Between two parts of a robot's elbow there is a gap that a spanner reaches through. In use it is covered by a stretched rubber band, and your ring goes under the band: it bridges the gap and lets the band slide when the joint turns.

The gap and the rim beside it are together 12 mm wide, between two faces. The rim is 102 mm across and 5 mm wide; the rest is open. The band's bore is 103 mm when free. Its seat should lie 1.6 mm below the housings' outside, which is 108 mm across.

Speed at the joint is up to 150°/s, without lubrication. A fitter must be able to take the ring off without uncoupling the joint. Three places per robot use it, one of them at a turning joint, so 1,200 a year.

A closed ring could only come off over an uncoupled joint, so this one is slit by 2 mm and springs open. Acetal suits it: it slides dry and bends far. Even pulled out straight, a wall of 1.3 mm at this radius strains only 0.65 / 51.75 = 1.3%.

The outside is 104.8 mm, which puts the band's seat 1.6 mm below the housings. The band's 103 mm bore is then stretched by 1.7%, so it grips. The inside is 102.2 mm, 0.1 mm a side over the rim. Under the band's squeeze the ring can close that play, which uses about 0.6 mm of the slit, so the ends never meet.

It is 11.7 mm wide, 0.3 less than the space, so it doesn't jam between the faces. It is turned from tube and then slit, which needs no mould. The edges at one end have 0.3 mm chamfers.

CAD program (CadQuery, mm):

```python
"""Elbow slide ring."""

import cadquery as cq

SLIT = 2  # of a slide ring
BAND_T, SLIDE_RING_T, SLIDE_PLAY = 1.6, 1.4, 0.1
front = 12
r = 54

flange_r = r - BAND_T - SLIDE_RING_T
inside, outside, top = flange_r + SLIDE_PLAY, r - BAND_T, front - 0.3

piece = (
    cq.Workplane("XY")
    .circle(outside)
    .circle(inside)
    .extrude(top)
    .faces(">Z")
    .edges()
    .chamfer(0.3)
)
slit = cq.Workplane("XY").box(SLIT, r, front, centered=(True, False, False))

result = piece.cut(slit)
```
